The lower part of a robot's face moves when it speaks. It is a cover only, fixed to a moving jaw bow. Coordinates in mm: x left, y back, z above the floor.

- Jaw bow: two flat faces at y −50, facing forward, with a screw each at x ±45, z 1078.
- Face mask above: its lower edge is level at z 1084.75. There the face is about 64 to each side of the middle, and its front lies near y −85. The chin must carry this surface on without a step, down to a rounded point near z 1043.
- Motion: 15° down about an axis along x at y 10, z 1140. The whole head also nods up to 25° forward over the neck, about an axis along x at y −5, z 1092.
- Neck: its front face stands at y −41, within x ±21, and ends at z 1040.5; below that the neck stands back at y −28, and from z 1023 down to 1016 at y −18.5.
- Load: its own weight, on a micro servo of 0.07 N m lasting torque.
- Indoors, touched by students; 30 a year.

The servo's small torque asks for a light piece, so the chin is a PLA shell about 2 thick, and more only where lip and chin swell. The outside is cut from the same surface as the mask, with the lower lip and the chin's swell on it, so both sides of the mouth match.

The top edge is flat at z 1084.25 and leaves a gap of 0.5 to the mask: shut, the mouth reads as a line and does not rub. The underside ends near y −64, 23 in front of the neck, and from there the rear edge rises to the lip. Open by 15°, the underside's end swings 28 back and 16 down, to y −37, z 1027. With the head level it passes about 8 under the neck's front face and stops 9 short of the neck behind.

With the head nodded forward an open jaw does not clear: at a full nod and 15° the underside's end would reach y −6.5, z 1020, about 12 into the neck. A shorter underside would not cure this: even the wall at its front, near y −71, would come about 6 into the neck, and the point near z 1043 has to stay. So the cure is asked of the controller's programmer: the jaw closes to 0° before the head nods forward, and stays shut until the head is level again. The chin is drawn to suit. Shut, the chin clears the neck by about 10 at a full nod.

Two posts, 9 across, reach inward to the jaw bow. The screws go in from the front through deep wells, and each clamps 5 of plastic.

It is printed upside down on the flat lip edge. That gives the seam a clean, level face and a firm base on the bed.

CAD program (CadQuery, mm):

```python
"""Chin."""

import math
import cadquery as cq

FAR = 300  # beyond any piece

HEAD = [(1043, -9, 9, -71, -55, 2), (1047, -26, 26, -78, -39, 2), (1060, -49, 49, -83, -4, 2.1), (1078, -62.5, 62.5, -85, 34, 2.2), (1103, -67.5, 67.5, -86, 64, 2.3), (1130, -69, 69, -86, 82, 2.4),
        (1162, -69.5, 69.5, -86, 92, 2.5), (1195, -69.5, 69.5, -83, 90, 2.5), (1216, -66, 66, -70, 82, 2.4), (1232, -50, 50, -47, 70, 2.2), (1243, -28, 28, -16, 52, 2), (1248, -6, 6, 15, 29, 2)]
NOSE = [(1098, 0, 9), (1103, 3, 10), (1108, 14, 10.5), (1114, 20, 11), (1122, 18, 10), (1135, 12, 8.5), (1150, 5, 7.5), (1165, 2, 9), (1182, 0, 12)]  # z, height, half width
SOCKETS = [(29, 1153, 19, 12, -4.5)]  # swells of the face: x, z, half width, half height, rise
FEATURES = [(13.5, 1114, 6, 7, 7), (27, 1172, 22, 7, 2.5), (42, 1126, 16, 15, 3), (9, 1090, 17, 5, 4.5), (7, 1078.5, 16, 4.5, 4), (0, 1069, 20, 4, -0.5), (0, 1057, 20, 9, 1.5)]
HEAD_WALL, MASK_SEAM, LIP_Z, LIP_GAP = 2, -24, 1084.5, 0.5
CHIN_SCREWS = [(45, 1078), (-45, 1078)]  # x, z
SCREW_Y, GRIP, SINK = -55, 5, 30  # where the heads bear, what they clamp, depth of the counterbores
SCREW_HEAD, SCREW_CLEAR = 5.5, 3.3  # 2.9 screws: head across, clearance hole


def running_total(lengths):
    """The distance from the start to each point, from the lengths between them."""
    totals = [0]
    for length in lengths:
        totals.append(totals[-1] + length)
    return totals


def last_before(along, s):
    """The index of the last place in along that is not beyond s."""
    return sum(a <= s for a in along) - 1


def curve_through(rows, along):
    """Row values at any place along, on curves that pass through the rows and never overshoot them."""
    steps = [b - a for a, b in zip(along, along[1:])]
    rates = [[(v - u) / h for u, v in zip(a, b)] for a, b, h in zip(rows, rows[1:], steps)]
    slopes = [rates[0], *([2 * p * q / (p + q) if p * q > 0 else 0 for p, q in zip(a, b)] for a, b in zip(rates, rates[1:])), rates[-1]]

    def row(s):
        k = min(max(last_before(along, s), 0), len(steps) - 1)
        t, h = (s - along[k]) / steps[k], steps[k]
        return [(1 + 2 * t) * (1 - t) ** 2 * a + t * (1 - t) ** 2 * h * p + t * t * (3 - 2 * t) * b + t * t * (t - 1) * h * q for a, b, p, q in zip(rows[k], rows[k + 1], slopes[k], slopes[k + 1])]
    return row


def even(rows, count):
    along = running_total(math.hypot(b[0] - a[0], max(abs(v - u) for u, v in zip(a[1:5], b[1:5]))) for a, b in zip(rows, rows[1:]))
    row = curve_through(rows, along)
    return [row(along[-1] * k / (count - 1)) for k in range(count)]


def inside(rows, wall):
    """The rows of the room inside a wall."""
    out = []
    for k, r in enumerate(rows):
        a, b = rows[max(k - 1, 0)], rows[min(k + 1, len(rows) - 1)]
        leans = [math.atan2((b[i] - a[i]) * (1 if i % 2 else -1), b[0] - a[0]) for i in range(1, 5)]
        drop = wall * math.sin(sum(leans) / 4)
        out.append([r[0] - drop, *(r[i] + (wall - drop * math.sin(t)) / math.cos(t) * (1 if i % 2 else -1) for i, t in zip(range(1, 5), leans)), r[5]])
    return out


def section(z, x0, x1, y0, y1, n, relief, count):
    """A front and a back spline at height z; n: 2 an ellipse, 6 nearly square. relief(x, z) lifts the front, and crowds its points to the middle."""
    x, y, edges = (x0 + x1) / 2, (y0 + y1) / 2, []
    for depth, lift, spans in ((y0 - y, relief, count), (y1 - y, None, 12)):
        turns = [k * math.pi / 400 for k in range(401)]
        fine = [(x + (x1 - x) * math.copysign(abs(math.cos(t)) ** (2 / n), math.cos(t)), y + depth * abs(math.sin(t)) ** (2 / n) * (0 < k < 400)) for k, t in enumerate(turns)]
        run = running_total(math.dist(a, b) for a, b in zip(fine, fine[1:]))
        crowd, points = 0.55 * bool(lift), [fine[0]]
        for k in range(1, spans):
            u = 2 * k / spans - 1
            s = run[-1] * (1 + (1 - crowd) * u + crowd * u ** 3) / 2
            i = last_before(run, s)
            px, py = (a + (b - a) * (s - run[i]) / (run[i + 1] - run[i]) for a, b in zip(fine[i], fine[i + 1]))
            points.append((px, py - (lift(px, z) * min(1, 2 * (py - y) / depth) if lift else 0)))
        ways = [cq.Vector(0, math.copysign(run[-1] / spans * (1 + 2 * crowd), depth) * way, 0) for way in (1, -1)]
        edges.append(cq.Edge.makeSpline([cq.Vector(*p, z) for p in [*points, fine[-1]]], tangents=ways, parameters=list(range(spans + 1)), scale=False))
    return cq.Wire.assembleEdges(edges)


def body(rows, steps, relief, count, wall=0.0):
    """A smooth solid through rows, or with a wall the room inside it."""
    rows = even(rows, steps)
    if wall:
        rows = inside(rows, wall)
    return cq.Workplane(obj=cq.Solid.makeLoft([section(*r, relief, count) for r in rows]))


def swells(table, x, z):
    return sum(rise * math.exp(-((z - z0) / high) ** 2) * sum(math.exp(-((x - s * x0) / wide) ** 2) for s in (1, -1)) for x0, z0, wide, high, rise in table)


def face_relief(x, z):
    """Nose, brows, cheeks, lips and chin."""
    _, rise, wide = curve_through(NOSE, [r[0] for r in NOSE])(min(max(z, NOSE[0][0]), NOSE[-1][0]))
    return rise * math.exp(-abs(x / wide) ** 2.4) + swells(SOCKETS + FEATURES, x, z)


head_skin = body(HEAD, 96, face_relief, 44)
head_room = body(HEAD, 36, lambda x, z: swells(SOCKETS, x, z), 24, HEAD_WALL)

# The part of the head that the chin takes up
chin_zone = (
    cq.Workplane("YZ")
    .polyline([(-FAR, LIP_Z - LIP_GAP / 2), (MASK_SEAM - 5, LIP_Z - LIP_GAP / 2), (MASK_SEAM - 6, 1080), (-64, 1056), (-65, 1035), (-FAR, 1035)])
    .close()
    .extrude(FAR, both=True)
    .edges(cq.selectors.NearestToPointSelector((0, -64, 1056)))
    .fillet(10)
)

# Posts round screws, from the face that they clamp outward
bosses = (
    cq.Workplane("XZ", origin=(0, SCREW_Y + GRIP, 0))
    .pushPoints(CHIN_SCREWS)
    .circle(9 / 2)
    .extrude(GRIP + SINK)
)

# Counterbore and clearance hole
counterbores = (
    cq.Workplane("XZ", origin=(0, SCREW_Y, 0))
    .pushPoints(CHIN_SCREWS)
    .circle(SCREW_HEAD / 2 + 0.4)
    .extrude(SINK)
)
clearance_holes = (
    cq.Workplane("XZ", origin=(0, SCREW_Y, 0))
    .pushPoints(CHIN_SCREWS)
    .circle(SCREW_CLEAR / 2)
    .extrude(-GRIP)
)

result = (
    head_skin.intersect(chin_zone)
    .cut(head_room.cut(bosses))
    .cut(counterbores)
    .cut(clearance_holes)
)
```
